Rods in a robot's linkage swing on short one-sided pivots, five to a robot and 100 a year. Datum: the outer face of the plate that carries the pivot, distances inward, mm.

- Plate: aluminium, 3.04 thick, with a reamed 5.00 hole. The pivot must stand square in it and never turn.
- Bearing: an inner ring, 5 bore and 6 wide, sits against the plate's inner face. It must slide on by hand, keep about 0.2 of end play, and come off again for service.
- Load: 200 N across the pivot at the ring's middle, 3 from the plate's inner face.
- Room: 1.4 outside the plate's outer face, where another plate sweeps past, and 11.5 inward.

Bending where the pivot leaves the plate decides the material. 200 N at 3 mm on a 4.98 mm diameter gives about 49 MPa, easy for 303 stainless, which also turns well and needs no coating.

The length in the plate is 5.04 mm across, a 0.04 mm press in the reamed hole, so it cannot turn. A press fit in 3 mm of sheet is too short to hold it square by itself, so a flat head, 9 mm across, is drawn against the plate. The head is only 0.7 mm high and leaves half of the 1.4 mm outside free.

Beyond the plate the diameter drops to 4.98 mm, so the ring slides on. A 4 mm groove starts 9.24 mm from the datum and takes a standard E-clip, which gives the ring its 0.2 mm of end play and comes off for service. The tip ends at 10.9 mm with a small chamfer.

CAD program (build123d, mm):

```python
"""Stud. Pressed into a plate until its flat head, whose underside is z = 0, holds it square."""

from build123d import *

PLATE = 3.04
LEAD_IN = 0.3
PIN_D = 5
PIN_PLAY = 0.02
PIN_PRESS = 0.04
CLIP_PLAY = 0.2
RING_WIDTH = 6
GROOVE_D = 4
GROOVE_WIDTH = 0.75
PIN_LAND = 0.9
STUD_HEAD = (9, 0.7)


def turned(*points):
    """The half section through (radius, z) points, to be revolved about z."""
    return Face(Wire.make_polygon([(r, 0, z) for r, z in points]))


def pin_end(grip):
    """(radius, z) along a pin from its clip's groove to its tip."""
    r, groove = (PIN_D - PIN_PLAY) / 2, grip + CLIP_PLAY
    tip = groove + GROOVE_WIDTH + PIN_LAND
    return [(r, groove), (GROOVE_D / 2, groove), (GROOVE_D / 2, groove + GROOVE_WIDTH), (r, groove + GROOVE_WIDTH), (r, tip - LEAD_IN), (r - LEAD_IN, tip), (0, tip)]


STUD_GRIP = PLATE + RING_WIDTH
STUD_PRESS = (PIN_D + PIN_PRESS) / 2
STUD_PROFILE = [(STUD_HEAD[0] / 2, -STUD_HEAD[1]), (STUD_HEAD[0] / 2, 0), (STUD_PRESS, 0), (STUD_PRESS, PLATE - 0.1), ((PIN_D - PIN_PLAY) / 2, PLATE), *pin_end(STUD_GRIP)]

with BuildPart() as stud:
    revolve(turned((0, -STUD_HEAD[1]), *STUD_PROFILE), Axis.Z)

result = stud.part
```
